- The pressure-tight shell of a crawler's swinging camera head.
- Datum: where the swing axis crosses the viewing axis.
- A 70 × 54 mm face plate closes it 25 mm ahead, with M2.5 screws at ±17 across, ±23.5 up. Behind the plate stand a 32 × 32 × 47 mm camera, its 46 mm wide ears, and lamp leads up to 27 mm sideways.
- Trunnions enter above and below: 15 mm diameter to 22 mm from the datum, then 14 mm with an O-ring to 18.2. Each is locked by a set screw at 24.
- Fork cheeks lie 28 mm above and below; the fork's base is 52 mm behind.
- Underneath, a 3 mm pin in the fork, 17 mm straight behind the swing axis, enters 1.7 mm and stops the swing at 135 degrees each way. A 4 × 2 magnet sits at 22 behind, 10 to the right.
- 1.1 N m swing torque; 1 bar inside; sewage.
- 150 a year.

The shell is milled from 6061. Besides the trunnions' bores only its front is open, with an O-ring in the face.

A 56 × 36 mm mouth, 12 mm deep, takes the camera's ears and the lamp leads. Behind it the room narrows to 38 mm and runs back to a 4 mm rear wall, which sees about 3 MPa at 1 bar. The rear corners have a 12 mm radius.

Top and bottom are 9 mm thick because the trunnions seat in them: 5 mm of 15 mm bore, then 4 mm of 14 mm bore for the O-ring. The set screws enter from one side. Their holes start on the edge's 4 mm bevel, so each has a spot face that lets the drill start square.

The stop groove below is 3.4 mm wide and 2 mm deep. At full torque its end takes 1.1 N m / 17 mm = 65 N. Where the groove crosses the lower set screw's hole, it cuts 0.7 mm into it. That does no harm: the hole is open to the sewage anyway, the O-ring seals further in, and the pin bears only on the groove's ends. The sides carry shallow ribs, ports and dimples.

The part in CadQuery (millimetres):

```python
"""Camera body."""

import math

import cadquery as cq

SIDES = (-1, 1)  # left, right; the crawler faces -x
LEAD_IN = 0.5
PITCH = {1.6: 0.35, 2: 0.4, 2.5: 0.45, 3: 0.5, 4: 0.7, 5: 0.8, 6: 1, 8: 1.25}
CLEARANCE = {1.6: 1.8, 2: 2.4, 2.5: 2.9, 3: 3.4, 4: 4.5, 5: 5.5}
GROOVE = {2: (2.7, 1.5), 1.5: (2, 1.1)}  # O-ring cord: width and depth of its face groove

TRUNNION_D, TRUNNION_SCREW_Z = 15, 24
SPOT_FACE_D, SPOT_FACE = 5, 3  # the set screws' drill starts square on the head's bevel
TRUNNION_NOSE_D = 14
TRUNNION_STEP = 22
STOP_R, SWING_RANGE = 17, 135
SWING_HOME_AT = (22, 10)
HALL_D = 4
MAGNET_T = 2
HEAD_FRONT, HEAD_REAR, HEAD_W, HEAD_H, HEAD_CORNER, HEAD_EDGE = -25, 34, 70, 54, 12, 4
HEAD_RIB_X, HEAD_RIB, HEAD_PORT, HEAD_PORT_D, HEAD_DIMPLE = 12, (16, 40, 3), (-15, -8), 15, (-5, 12)
HEAD_MOUTH, HEAD_ROOM_W, HEAD_ROOM_REAR = (56, 36, 12), 38, 30
FACE_SCREWS = [(y, z) for y in (-17, 17) for z in (-23.5, 23.5)]


def tap_drill(thread):
    return round(thread - PITCH[thread] + 0.001, 2 if thread < 3 else 1)


def oblong(plane, origin, w, h, radius, amount):
    """A block with a rounded rectangle for its section."""
    section = cq.Sketch().rect(w, h).vertices().fillet(radius)
    return cq.Workplane(plane, origin=origin).placeSketch(section).extrude(amount)


def polar(r, angle):
    return r * math.cos(math.radians(angle)), r * math.sin(math.radians(angle))


width, height, depth = HEAD_MOUTH
front = (HEAD_FRONT, 0, 0)

block = cq.Workplane("XY", origin=((HEAD_FRONT + HEAD_REAR) / 2, 0, 0)).box(HEAD_REAR - HEAD_FRONT, HEAD_W, HEAD_H)
plan = block.edges("|Z and >X").fillet(HEAD_CORNER)
body = block.edges("|X").chamfer(HEAD_EDGE).intersect(plan)

for s, outside in zip(SIDES, ("<Y", ">Y")):
    side = s * HEAD_W / 2
    port_x, port_z = HEAD_PORT
    rib = oblong("XZ", (HEAD_RIB_X, side, 0), *HEAD_RIB[:2], 7, -s * HEAD_RIB[2])
    port = cq.Workplane("XZ", origin=(port_x, side, port_z)).circle(HEAD_PORT_D / 2).extrude(-s * HEAD_RIB[2])
    body = body.union(rib).union(port).faces(outside).edges().chamfer(1.5)
    body = body.cut(
        cq.Workplane("XZ", origin=(port_x, side + s * HEAD_RIB[2], port_z)).circle(7 / 2).extrude(s * 2)
    )
    body = body.cut(oblong("XZ", (HEAD_DIMPLE[0], side, HEAD_DIMPLE[1]), 15, 13, 3.5, s * 2))

body = body.cut(oblong("YZ", front, width, height, 4.5, depth))
body = body.cut(oblong("YZ", front, HEAD_ROOM_W, height, 6.5, HEAD_ROOM_REAR - HEAD_FRONT))

# A face groove for an O-ring
groove_w, groove_depth = GROOVE[1.5]
track_w, track_h, track_r = width + 4, height + 4, 6
groove = oblong(
    "YZ", front, track_w + groove_w, track_h + groove_w, track_r + groove_w / 2, groove_depth
).cut(
    oblong("YZ", front, track_w - groove_w, track_h - groove_w, track_r - groove_w / 2, groove_depth)
)
body = body.cut(groove)

# A blind thread, and the tap drill's run-out under it
for d, deep in ((2.5, 5.5), (tap_drill(2.5), 5.5 + 2 * PITCH[2.5])):
    body = body.cut(cq.Workplane("YZ", origin=front).pushPoints(FACE_SCREWS).circle(d / 2).extrude(deep))

# the trunnions' stepped seats, with their lead-ins
seat = (
    cq.Workplane("XZ")
    .polyline(
        [
            (0, 0),
            (TRUNNION_NOSE_D / 2, 0),
            (TRUNNION_NOSE_D / 2, TRUNNION_STEP - 0.3),
            (TRUNNION_NOSE_D / 2 + 0.3, TRUNNION_STEP),
            (TRUNNION_D / 2, TRUNNION_STEP),
            (TRUNNION_D / 2, HEAD_H / 2 - LEAD_IN),
            (TRUNNION_D / 2 + LEAD_IN, HEAD_H / 2),
            (0, HEAD_H / 2),
        ]
    )
    .close()
    .revolve(360, (0, 0, 0), (0, 1, 0))
)
body = body.cut(seat).cut(seat.mirror("XY"))

body = body.cut(
    cq.Workplane("XY", origin=(*SWING_HOME_AT, -HEAD_H / 2)).circle((HALL_D + 0.1) / 2).extrude(MAGNET_T)
)

set_screws = [(0, s * TRUNNION_SCREW_Z) for s in SIDES]
for d, deep in ((SPOT_FACE_D, SPOT_FACE), (CLEARANCE[3], HEAD_W / 2 - 13), (3, HEAD_W / 2)):
    body = body.cut(
        cq.Workplane("XZ", origin=(0, -HEAD_W / 2, 0)).pushPoints(set_screws).circle(d / 2).extrude(-deep)
    )

# the stop pin's groove
end = SWING_RANGE + 1
pin_r = 3.4 / 2
end_x, end_y = polar(STOP_R, end)
tip_x, tip_y = polar(pin_r, end + 90)
tip = (end_x + tip_x, end_y + tip_y)
stop_groove = (
    cq.Workplane("XY", origin=(0, 0, -HEAD_H / 2))
    .moveTo(*polar(STOP_R + pin_r, -end))
    .threePointArc((STOP_R + pin_r, 0), polar(STOP_R + pin_r, end))
    .threePointArc(tip, polar(STOP_R - pin_r, end))
    .threePointArc((STOP_R - pin_r, 0), polar(STOP_R - pin_r, -end))
    .threePointArc((tip[0], -tip[1]), polar(STOP_R + pin_r, -end))
    .close()
    .extrude(2)
)
body = body.cut(stop_groove)

result = body
```
